Please design the side closure of a desktop server: one on the left and one on the right, 20,000 a year in all. The interfaces are mirror images, and each is symmetrical about its mid-height. Tool cost matters.

Datum: x inward from the case's outer face, y back from the product's front, z from mid-height.

- Plastic front ends at y 22.
- Front frame: a flange at x 1.7 to 2.7, y 22 to 34, z ±120.8. The panel hooks behind it after sliding forward up to 8 mm.
- Floor and top cover: flat faces at z -121 and +121.
- Rear panel: outer face at y 329, M3 threads at x 6, z 0 and ±85.
- Conductive foam, 4 wide and 1 thick, seals the front, upper and lower seams and works at 0.5 to 0.8 mm.

Electronics behind it need at least 25 cm² of vent between y 90 and 275, through which no 6 mm ball may pass. Hands touch the outside.

Since the interfaces are symmetrical about mid-height, I make the panel so too. Turned over, it fits the other side, and one die serves both. It is 1 mm galvanised steel, stamped and powder coated, with bare zinc where the foam lies.

The sheet is 305.5 x 240.6 mm. That leaves 0.7 mm above, below and over the front flange, which squeezes the foam by 30%. Long flanges, 7.5 mm deep, give the 4 mm foam a flat seat.

Two fingers at the front reach 5 mm behind the frame's flange with 0.1 mm of play before paint. Coats of 0.07 mm on finger and flange take that up and draw the panel in by 0.04 mm, which the foam allows. The rear flange lies on the rear panel and has three 3.4 mm holes, so three screws hold the panel.

The fingers alone wouldn't seal the front seam, as they stand 240 mm apart. Foam of this size pushes with roughly 0.1 N per mm of length, but the 1 mm sheet resists 0.1 mm of bow with only 0.005 N per mm. The gap would grow to nearly 1 mm at mid-height, past the foam's 0.8 mm. So a strip of the same steel, 220 mm long, holds the edge between them. Six spot welds, 40 mm apart, fix it inside at y 38 to 48, and it is joggled so that its lip reaches forward to y 29 at x 2.8, as the fingers do. One strip fits both sides, and a press brake's joggle tool forms it, so it needs no die.

While the panel is coated, a silicone strip fills the slot under the lip and keeps the foam's land bare. The lip's face stays bare too, so only the flange's coat takes up its 0.1 mm of play. The seam there stands at 0.7 + 0.1 - 0.07 = 0.73 mm, within the foam's 0.5 to 0.8 mm.

The front edge is at y 22.5, which leaves a gap of 0.5 mm to the plastic front. Paint there and on the two rear faces adds 0.2 mm, which without the gap would keep the rear flange off the rear panel.

The vent is a field of 128 hexagons, 5 mm across flats, at a pitch of 6.6: 128 x 21.7 mm² = 27.7 cm². It is centred on mid-height, as turning the panel over demands. The outer edges are broken by 0.2 mm for the hand.

CAD program (FreeCAD, mm):

```python
"""Side panel. About its outer face and half height, with x outward, so the brief's x is -x here; turned over, it fits the other side."""

from math import cos, radians, sin
import FreeCAD as App
import Part
from FreeCAD import Vector

WIDTH = 300
SEAM = 250
FOOT_H = 7
T, BEND = 1, 1  # sheet thickness and inside radius
KNEE = T + BEND
ROLL = 0.2  # the case is punched from outside: the die rolls the outer edges over and leaves the burr within
SIDE, FLOOR = WIDTH / 2, FOOT_H + T
FRONT = 22
FRONT_GAP = 0.5  # to the plastic front, so that paint can't keep the rear flange off the rear panel
REAR = 328
CLEAR = 3.4
HEX, HEX_PITCH = 5, 6.6  # vent holes, small enough to hold radio noise in
VENT_Y, VENT_GRID = 182, (26, 5)
PANEL_MID = (FLOOR + SEAM) / 2
COVER_Y, COVER_X = REAR - 10, SIDE - 6  # end of the covers' long flanges; line of the side screws
SIDE_SCREWS = [PANEL_MID + z for z in (-85, 0, 85)]
SEAM_GAP = 0.7


def flange(at, out, up, width, height):
    """A right-angle bend and its leg. It starts at the point `at` on the outer face, runs `out` and turns `up`."""
    along = out.cross(up)
    s = sin(radians(45))

    def point(x, y):
        return at + out * x + up * y - along * (width / 2)

    profile = Part.Wire([
        Part.Arc(point(0, 0), point(KNEE * s, KNEE - KNEE * s), point(KNEE, KNEE)).toShape(),
        Part.makeLine(point(KNEE, KNEE), point(KNEE, height)),
        Part.makeLine(point(KNEE, height), point(BEND, height)),
        Part.makeLine(point(BEND, height), point(BEND, KNEE)),
        Part.Arc(point(BEND, KNEE), point(BEND * s, KNEE - BEND * s), point(0, T)).toShape(),
        Part.makeLine(point(0, T), point(0, 0)),
    ])
    body = Part.Face(profile).extrude(along * width)
    corners = [e for e in body.Edges
               if e.Length < KNEE and (e.CenterOfMass - at).dot(up) > height - 0.01]
    return body.makeFillet(1.5, corners)


def honeycomb(columns, rows):
    """Middles of staggered vent holes, about the origin."""
    return [((i - (columns - 1 - k % 2) / 2) * HEX_PITCH, (k - (rows - 1) / 2) * HEX_PITCH * cos(radians(30)))
            for k in range(rows) for i in range(columns - k % 2)]


def hexagon(flats, z):
    """Hexagonal face at height z, with two of its flats across x."""
    r = flats / 2 / cos(radians(30))
    corners = [Vector(r * cos(radians(a)), r * sin(radians(a)), z) for a in range(30, 390, 60)]
    return Part.Face(Part.makePolygon(corners + corners[:1]))


def vents(plane, places):
    """Punches for hexagonal holes with broken edges, through the sheet whose outside lies in the plane and whose inside lies above it."""
    head = hexagon(HEX + 4 * ROLL, -2 * ROLL).extrude(Vector(0, 0, 3 * ROLL))
    head = head.makeChamfer(2 * ROLL, [e for e in head.Edges if e.BoundBox.ZMin > 0])
    punch = head.fuse(hexagon(HEX, ROLL).extrude(Vector(0, 0, T))).removeSplitter()
    punches = Part.makeCompound([punch.translated(Vector(x, y, 0)) for x, y in places])
    punches.Placement = plane
    return punches.Solids


def normal(face, point):
    """Outward normal of the face at a point on it."""
    return face.normalAt(*face.Surface.parameter(point))


def break_edges(body, outside):
    """Breaks the cut edges of the face `outside`, and of all that is bent from it."""
    skin = [outside]
    others, cut = [f for f in body.Faces if not f.isSame(outside)], []
    for face in skin:
        for edge in [e for e in face.Edges if not e.isClosed()]:
            middle = edge.valueAt((edge.FirstParameter + edge.LastParameter) / 2)
            for beside in [f for f in others if any(edge.isSame(e) for e in f.Edges)]:
                if normal(beside, middle).dot(normal(face, middle)) > 0.99:
                    others.remove(beside)
                    skin.append(beside)
                else:
                    start = edge.valueAt(edge.FirstParameter)
                    out = normal(face, start) * ROLL
                    across = out.cross(edge.tangentAt(edge.FirstParameter))
                    section = Part.makePolygon(
                        [start + out, start + across, start - out, start - across, start + out])
                    cut.append(Part.Wire([edge]).makePipeShell([section], True, False))
    return body.cut(cut).removeSplitter()


half, inward, start = (SEAM - FLOOR) / 2 - SEAM_GAP, Vector(-1, 0, 0), FRONT + 14

reliefs = [  # reliefs of the long flanges
    Part.makeBox(T, COVER_Y - start + 2.4, 2 * KNEE, Vector(-T, start - 1.2, k * half - KNEE))
    for k in (-1, 1)
]
panel = Part.makeBox(T, REAR - FRONT - FRONT_GAP, 2 * half, Vector(-T, FRONT + FRONT_GAP, -half)).cut(reliefs)
for k in -1, 1:
    panel = panel.fuse(
        flange(Vector(0, (start + COVER_Y) / 2, k * (half - KNEE)), Vector(0, 0, k), inward, COVER_Y - start, 7.5)
    )
    # finger behind the front frame's flange
    panel = panel.fuse(Part.makeBox(4.7, 10, T, Vector(-7.5, start - 7, k * (half - T / 2) - T / 2)))
panel = panel.fuse(flange(Vector(0, REAR, 0), Vector(0, 1, 0), inward, 2 * half - 10, 12))

screw_holes = [
    Part.makeCylinder(CLEAR / 2, KNEE, Vector(COVER_X - SIDE, REAR, z - PANEL_MID), Vector(0, 1, 0))
    for z in SIDE_SCREWS
]
panel = panel.cut(screw_holes).removeSplitter()
panel = break_edges(panel, max(panel.Faces, key=lambda f: f.CenterOfMass.x))

# spot-welded inside; its lip hooks the front edge behind the front frame's flange. Its bends are drawn sharp
outline = [(-2.8, start - 7), (-2.8, start - 1), (-T, start + 2), (-T, start + 12),
           (-2 * T, start + 12), (-2 * T, start + 2.3), (-2.8 - T, start - 0.7), (-2.8 - T, start - 7)]
strip = Part.Face(
    Part.makePolygon([Vector(x, y, -110) for x, y in outline + outline[:1]])
).extrude(Vector(0, 0, 220))
panel = panel.fuse(strip).removeSplitter()
vent_plane = App.Placement(Vector(0, VENT_Y, 0), App.Rotation(Vector(0, 1, 0), Vector(0, 0, -1), inward))
panel = panel.cut(vents(vent_plane, honeycomb(*VENT_GRID))).removeSplitter()

result = panel
Part.show(result)
```
